- Runs under each long side of a welded fixture table, and passes the table's weight to two cross beams.
- Datum: the table's mid-length and centre line.
- Above: a 50 × 80 mm side tube, 1,372 mm long, 334 to 384 mm from the centre line. Plates close both ends flush with it.
- Inboard, cross tubes end at 334 mm; the beams below end at 395 mm.
- M8 screws come up from the beams, 364 mm from the centre line, at −510, −440, 470 and 540 mm lengthwise. They reach 15 mm above the beam and must not meet the side tube.
- They go into threaded bushes of 16 mm diameter, which this piece has to hold.
- Load: 3.1 kN on each rail, over two beams 150 mm wide. The beams' outer corners are cut off by 28 mm at 45°, which leaves 94 mm at the end.
- 160 a year.

The screws reach 15 mm above the beam, so the rail must be higher than that: 20 mm keeps their tips 5 mm below the side tube. Across, there are 61 mm between the cross tubes and the beam's end, and a 60 mm section fills them. Rectangular tube of 60 × 20 × 4 mm in S235 gives both sizes with nothing to machine but holes, and it welds to the side tube.

Strength is no issue. Each beam crossing takes 1.6 kN. The inner 4 mm wall bears on 150 mm of beam and the outer one on about 100 mm, which makes about 1.6 MPa. The side tube's outer wall stands 9.5 mm inboard of the rail's, and so bends the top wall: 0.8 kN × 9.5 mm on a strip of 100 × 4 mm gives just under 30 MPa, where S235 yields at 235 MPa.

The tube is sawn to 1,372 mm, the side tube's length, so one flat plate can close both. Four 16 mm holes go through top and bottom walls. A bush then sits in both walls, stands square, and can be welded in before the rail is joined to the table.

The model, in build123d:

```python
"""Table rail. The origin is in the middle of its section, at the table's mid-length and 364 mm from the table's centre line."""

from build123d import *

GIRDER_MIDDLE = 15
BEAM_PITCH = 980
BEAM_Y = (GIRDER_MIDDLE - BEAM_PITCH / 2, GIRDER_MIDDLE + BEAM_PITCH / 2)
TABLE_Y = 686
SKID_W, SKID_H, SKID_WALL = 60, 20, 4  # the rail under each side
SKID_SCREW_Y = 35
SKID_BUSH_D = 16
SKID_BUSHES = [(0, y + s * SKID_SCREW_Y) for y in BEAM_Y for s in (1, -1)]


def boss(diameter, z0, z1, points=((0, 0),), plane=Plane.XY, mode=Mode.ADD):
    """Cylinders along the plane's normal in the part that is being built."""
    with Locations(*[plane.location * Pos(x, y, (z0 + z1) / 2) for x, y in points]):
        Cylinder(diameter / 2, abs(z1 - z0), mode=mode)


def bore(diameter, z0, z1, points=((0, 0),), plane=Plane.XY):
    boss(diameter, z0, z1, points, plane, Mode.SUBTRACT)


def tube(width, height, wall, plane):
    with BuildSketch(plane) as section:
        RectangleRounded(width, height, 1.5 * wall)
        RectangleRounded(width - 2 * wall, height - 2 * wall, wall / 2, mode=Mode.SUBTRACT)
    return section.sketch


with BuildPart() as rail:
    extrude(tube(SKID_W, SKID_H, SKID_WALL, Plane.XZ), amount=TABLE_Y, both=True)
    bore(SKID_BUSH_D, -SKID_H / 2, SKID_H / 2, SKID_BUSHES)

result = rail.part
```
